Short rubber belts move rice mats down a tray, one step at a time. Each belt runs on two of these rollers.

- The belt is 140 mm wide and 3 mm thick, and has to stand 3 mm proud of the tray's face.
- The roller's axis lies 25 mm below that face.
- It turns with an aluminium tube of 25 mm outside diameter. Two rollers share one tube.
- A clutch on that tube gives way at 8 N m. When one belt sticks and the other runs free, one roller passes on all of it.
- The belt must not creep when wet.
- Everything on the moving tray should be light.
- 4,800 a year.

With the axis 25 mm down and a 3 mm belt that stands 3 mm proud, the roller has to be 50 mm across. Solid, it would be dead weight on a tray that reverses every few seconds.

Its section is the same all along, and 4,800 pieces of 140 mm make 670 m a year, enough for an extrusion die of its own. In 6063-T6 it needs only sawing, and it welds to the tube.

The section is an outer ring and an inner ring, each about 3 mm thick, joined by three webs. Even walls let the metal flow evenly through the die. The outside has 24 flats in place of a smooth circle. Their edges press into the belt and help it carry up to 8 N m / 25 mm = 320 N when wet. Whether it holds that much without creeping is still open: try a wet belt on a milled sample before the die is cut. The bore is also 24-sided, and slides onto the tube without machining. An extruded bore of this size can come out 0.2 to 0.3 mm too small. At 25.2 mm across its flats, some rollers would not go on. So it is 25.5 mm, which leaves at least 0.2 mm of play on a 25 mm tube.

The model, in build123d:

```python
"""Feed roller."""

import math
from build123d import *

def polar(r, angle, centre=(0, 0)):
    return (centre[0] + r * math.cos(math.radians(angle)), centre[1] + r * math.sin(math.radians(angle)))


def ring_of(count, r, first=0, centre=(0, 0)):
    return [polar(r, first + 360 * k / count, centre) for k in range(count)]


FEED_ROLLER_D = 50
FEED_BELT_W = 140
QUILL_D = 25
CUT = Mode.SUBTRACT


def rounded_path(points, radii, closed=False):
    """Straights through the points, with an arc of the given radius at each corner."""
    points, corners = [Vector(*p) for p in points], []
    for k, (p, r) in enumerate(zip(points, radii)):
        if not r or not closed and k in (0, len(points) - 1):
            corners.append((p,))
            continue
        back, ahead = (points[k - 1] - p).normalized(), (points[(k + 1) % len(points)] - p).normalized()
        half = math.radians(back.get_angle(ahead)) / 2
        corners.append((p + back * (r / math.tan(half)), p + (back + ahead).normalized() * (r / math.sin(half) - r), p + ahead * (r / math.tan(half))))
    edges = []
    for k, corner in enumerate(corners):
        following = corners[(k + 1) % len(corners)][0]
        if len(corner) == 3:
            edges.append(Edge.make_three_point_arc(*corner))
        if (closed or k < len(corners) - 1) and (following - corner[-1]).length > 1e-4:
            edges.append(Edge.make_line(corner[-1], following))
    return Wire(edges)


def outline(*corners):
    """A face through corners (x, y) or (x, y, radius)."""
    if sum(a[0] * b[1] - a[1] * b[0] for a, b in zip(corners, corners[1:] + corners[:1])) < 0:
        corners = corners[::-1]
    return Face(rounded_path([c[:2] for c in corners], [c[2] if len(c) > 2 else 0 for c in corners], closed=True))


def disc(d, at=(0, 0)):
    return Face(Wire.make_circle(d / 2, Plane((*at, 0))))


def prism(faces, z0, z1, mode=Mode.ADD, on=Plane.XY, draft=0, edge=0):
    """Extrudes one face or several from z0 to z1 of a plane; draft and a rounded edge are toward z1."""
    solids = []
    for face in faces if isinstance(faces, list) else [faces]:
        solid = Solid.extrude_taper(face, (0, 0, abs(z1 - z0)), draft) if draft else Solid.extrude(face, (0, 0, abs(z1 - z0)))
        if edge:
            solid = solid.fillet(edge, solid.faces().sort_by(Axis.Z)[-1].outer_wire().edges())
        solids.append((solid if z1 > z0 else solid.mirror(Plane.XY)).moved(Location(on) * Pos(0, 0, z0)))
    add(solids, mode=mode)


def holes(d, spots, z0, z1, on=Plane.XY):
    prism([disc(d, at) for at in spots], min(z0, z1), max(z0, z1), CUT, on)


def plate(face, thickness, *cuts):
    """A flat piece on z = 0. Cuts are faces, or (diameter, spots) for round holes."""
    with BuildPart() as piece:
        extrude(face, amount=thickness, dir=(0, 0, 1))
        for cut in cuts:
            if isinstance(cut, tuple):
                holes(*cut, 0, thickness)
            else:
                prism(cut, 0, thickness, CUT)
    return piece.part


def roller_section():
    """A 24-sided outer ring on three webs round an inner ring, whose bore takes the quill: the tube that the roller turns with."""
    voids = [[polar(FEED_ROLLER_D / 2 - 3, a + t) for t in range(4, 117, 16)] + [polar(QUILL_D / 2 + 3.5, a + t) for t in range(112, 7, -26)] for a in (0, 120, 240)]
    return ring_of(24, FEED_ROLLER_D / 2), [ring_of(24, QUILL_D / 2 + 0.36), *voids]  # the bore is 25.5 across its flats, to slide on as extruded


rim_points, voids = roller_section()

result = plate(outline(*rim_points), FEED_BELT_W, [outline(*void) for void in voids])
```
